A cable reel hangs between two side walls; this is the right one, 200 a year. Positions are (rearward, up) in mm from the front panel's face and the ground.
- Panel faces: front at 0, up to 186; lid at 350, from 125 to 560; floor at 28; rear at 535 up to 255, and at 487 above that.
- M4, panels: (14, 44), (14, 136), (160, 336), (355, 336), (545, 336), (42, 42), (209, 42), (376, 42), (521, 98), (521, 226).
- Drum: 20 mm shaft at (289, 189), four M5 at 45° on a 58 mm circle; M4 at (317, 189).
- Level wind: (70, 189), four M4 at 45° on a 37 mm circle.
- M5, bars: (58, 313), (93, 313), (548, 300); motor bed: (402, 35), (432, 35), (462, 35).
- M6: 76 mm trolley wheel (515, 38), strap eye (548, 268).
- M4: plug holder (29, 152), (29, 168); crank clips (236, 175), (236, 218).
- The reel rolls tilted back. Cable pull: 240 N.

The drum, the level wind and the bars all meet this wall, so their positions should come from one cut. A flat plate of aluminium 6061, 4 mm thick, is laser cut with every hole in place. It weighs about 1.85 kg; 2 mm steel of the same outline would weigh 2.7 kg. It needs no folds, because the panels bring their own flanges. Its edges are broken on a mill for the hands, and it is anodised.

The outline follows the panels. Between the front panel's top and the lid's front edge nothing needs a corner, so it is rounded off with a 125 mm radius. Low at the rear the plate ends at 538 mm. The trolley wheel reaches 553 mm and so stands out 15 mm to roll when the reel is tilted. Higher up the plate steps back to 560 mm, to hold carry bar and strap eye.

All screw holes are clearance holes, 4.5, 5.5 and 6.6 mm. The drum's shaft gets 24 mm, 2 mm of air all round.

CAD program (CadQuery, mm):

```python
"""Right plate."""

import math
import cadquery as cq

PLATE_T = 4
REEL_BOTTOM = 28
REEL_TOP = 350
REEL_DEPTH = 560
PLATE_R = 125
REAR_Y, REAR_STEP = 535, (205, 228)
SCREW_IN = 14  # screw line of a side flange, from the panel's outer face
FRONT_SCREWS = [(SCREW_IN, z) for z in (44, 136)]
TOP_SCREWS = [(y, REEL_TOP - SCREW_IN) for y in (160, 355, 545)]
FLOOR_SCREWS = [(y, REEL_BOTTOM + SCREW_IN) for y in (42, 209, 376)]
REAR_SCREWS = [(REAR_Y - SCREW_IN, z) for z in (98, 226)]
PANEL_SCREWS = FRONT_SCREWS + TOP_SCREWS + FLOOR_SCREWS + REAR_SCREWS
BED_SCREWS = [(y, REEL_BOTTOM + 7) for y in (402, 432, 462)]
CROSS_BAR, GUIDE_ROD, CARRY_BAR = (58, 313), (93, 313), (548, 300)
ANCHOR = (548, 268)  # eyes for a strap to the van, level with the tether
TROLLEY = (515, 38)
DRUM = (289, 189)
DRUM_BEARING = (20, 42, 12)
DRUM_HOUSING_PCD = 58
SCREW_HOUSING_PCD = 37
STAY_R = 28
CRANK_AT = (236, 296)
CRANK_CLIPS = (175, 218)
LEVEL = (70, 189)
GUARD_SCREWS = [(y, z) for y in (35, 59) for z in (-52.2, 52.2)]
PLUG = (148, 29)
HOLDER_SCREWS = (152, 168)
CLEAR = {2: 2.4, 2.5: 2.9, 3: 3.4, 4: 4.5, 5: 5.5, 6: 6.6}


def circle_of(pcd, count, start=0):
    return [(pcd / 2 * math.cos(a), pcd / 2 * math.sin(a)) for a in (math.radians(start + 360 * k / count) for k in range(count))]


def plate_holes(side):
    holes = [(*at, CLEAR[4]) for at in PANEL_SCREWS] + [(*at, CLEAR[5]) for at in (CROSS_BAR, GUIDE_ROD, CARRY_BAR, *BED_SCREWS)] + [(*at, CLEAR[6]) for at in (TROLLEY, ANCHOR)]
    holes += [(DRUM[0] + y, DRUM[1] + z, CLEAR[5]) for y, z in circle_of(DRUM_HOUSING_PCD, 4, 45)]
    holes += [(LEVEL[0] + y, LEVEL[1] + z, CLEAR[4]) for y, z in circle_of(SCREW_HOUSING_PCD, 4, 45)]
    if side < 0:
        return holes + [(LEVEL[0] + y, LEVEL[1] + z, CLEAR[4]) for y, z in GUARD_SCREWS]
    return holes + [(*DRUM, DRUM_BEARING[0] + 4), (DRUM[0] + STAY_R, DRUM[1], CLEAR[4])] + [(PLUG[1], z, CLEAR[4]) for z in HOLDER_SCREWS] + [(CRANK_AT[0], z, CLEAR[4]) for z in CRANK_CLIPS]


side = 1

plate = (
    cq.Workplane("XY")
    .polyline([(0, REEL_BOTTOM), (REAR_Y + 3, REEL_BOTTOM), (REAR_Y + 3, REAR_STEP[0]), (REEL_DEPTH, REAR_STEP[1]), (REEL_DEPTH, REEL_TOP), (0, REEL_TOP)])
    .close()
    .extrude(PLATE_T)
    .edges("|Z exc (<X and >Y)")
    .fillet(4)
    .edges("|Z and <X and >Y")
    .fillet(PLATE_R)
)

holes = cq.Workplane("XY")
for y, z, d in plate_holes(side):
    holes = holes.moveTo(y, z).circle(d / 2)

result = plate.cut(holes.extrude(PLATE_T))
```
